A towing robot for indoor floors needs a skin along each flank to hide its drive wheel and chassis. Sizes are from the floor, the robot's centreline and its mid-length.

- The drive tyre's outer face runs 238.5 mm out.
- A castor swivels at each end, 203 mm out and 306 mm from mid-length. Its wheel sweeps a radius of 102 mm, up to 125 mm high, and must swing freely.
- On either flank, seen from outside, the left end stops at a scanner: a 102 mm cylinder, 234 mm out and 388 mm from mid-length. The other stops at a corner housing that begins at 353 mm.
- A light strip starts 181 mm up. Leave at least 40 mm under the skirt.
- Stay within 275 mm of the centreline.
- The chassis offers four M4 threads in a plate whose underside is 156 mm up, 216 mm out, at ±130 and ±200 mm.
- Loads are knocks from feet and carts. 600 a year.

The castors decide the outline. In the skirt's plane their sweep comes to 213 mm from mid-length, so the deep lower part ends at 168 mm and rises in a 70 mm radius to a band whose lower edge is 143 mm up, 18 mm over the wheels. The band runs from 336 mm at the scanner to 352 mm at the corner housing, and from there up to 180 mm, just under the light.

I form it from 3 mm ABS. It takes knocks, and at 600 a year a forming tool costs far less than an injection mould for a part 688 mm long. The shape suits the process: a tray 21 mm deep, 3° of draft, 6 mm round the face's edge and no undercut.

The face stands 265 mm out and the rim 244 mm, so the tyre has 5.5 mm. The back is plain and flat, so fixing blocks can be cemented to it and reach the chassis threads without a screw through the face.

The part in build123d (millimetres):

```python
"""Side skirt."""

import functools
import math
from build123d import *

XY = Plane.XY
SKIRT_DEPTH = 21
SKIRT_WALL = 3
SKIRT_LOW, ARCH_Z, SKIRT_TOP, ARCH_R = 51, 143, 180, 70
SIDE_BAND, SIDE_BELLY = (-336, 352), 168  # ends of the side skirt's top band, half length of its lower part


def corners(points, inset=0.0, closed=True):
    """Corners (x, y, radius) of a line that runs anticlockwise, moved to its left by inset; each radius keeps its centre."""
    points, out = [(*p, 0)[:3] for p in points], []
    for k, (x, y, r) in enumerate(points):
        here = Vector(x, y)
        before = (here - Vector(*points[k - 1][:2])).normalized()
        after = (Vector(*points[(k + 1) % len(points)][:2]) - here).normalized()
        if not closed:
            before, after = (after, after) if k == 0 else (before, before) if k == len(points) - 1 else (before, after)
        mitre = (before + after) / (1 + before.dot(after))
        out.append((x - inset * mitre.Y, y + inset * mitre.X, r and r - math.copysign(inset, before.cross(after).Z * inset)))
    return out


def outline(points, inset=0.0):
    """A face through corners (x, y) or (x, y, radius)."""
    points, runs = corners(points, inset), []
    for k, (x, y, r) in enumerate(points):
        here = Vector(x, y)
        back, on = ((Vector(*points[j % len(points)][:2]) - here).normalized() for j in (k - 1, k + 1))
        half = math.radians(back.get_angle(on)) / 2
        runs.append([here + back * (r / math.tan(half)), here + (back + on).normalized() * (r / math.sin(half) - r), here + on * (r / math.tan(half))] if r > 0 else [here])
    edges = []
    for run, following in zip(runs, runs[1:] + runs[:1]):
        edges += [Edge.make_three_point_arc(*run)] if len(run) == 3 else []
        edges += [Edge.make_line(run[-1], following[0])] if (following[0] - run[-1]).length > 1e-6 else []
    face = Face(Wire(edges))
    return face if face.normal_at().Z > 0 else -face


def prism(face, plane, start, end, mode=Mode.ADD, taper=0):
    """Extrudes a flat outline that is drawn on plane, from start to end along the plane's axis (x, y or z)."""
    axis = Vector(*(abs(v) for v in plane.z_dir))
    return extrude((Plane(plane.origin + axis * start, plane.x_dir, plane.z_dir)).location * face, amount=abs(end - start), dir=axis * math.copysign(1, end - start), taper=taper, mode=mode)


@functools.cache
def skirt_body(band, belly, inset, foot=0):
    """A skirt as a solid, lying face up: x along it, y the height on the robot, its rim on z = 0."""
    face = [(belly, SKIRT_LOW, 14), (belly, ARCH_Z, ARCH_R), (band[1], ARCH_Z, 10), (band[1], SKIRT_TOP, 10),
            (band[0], SKIRT_TOP, 10), (band[0], ARCH_Z, 10), (-belly, ARCH_Z, ARCH_R), (-belly, SKIRT_LOW, 14)]
    with BuildPart() as body:
        prism(outline(face, inset + foot * math.tan(math.radians(3))), XY, foot, SKIRT_DEPTH - inset, taper=3)
        fillet(body.edges().group_by(Axis.Z)[-1], 6 - inset)
    return body.part


def skirt(band, belly):
    return skirt_body(band, belly, 0) - skirt_body(band, belly, SKIRT_WALL, -5)


with BuildPart() as part:
    add(skirt(SIDE_BAND, SIDE_BELLY))

result = part.part
```
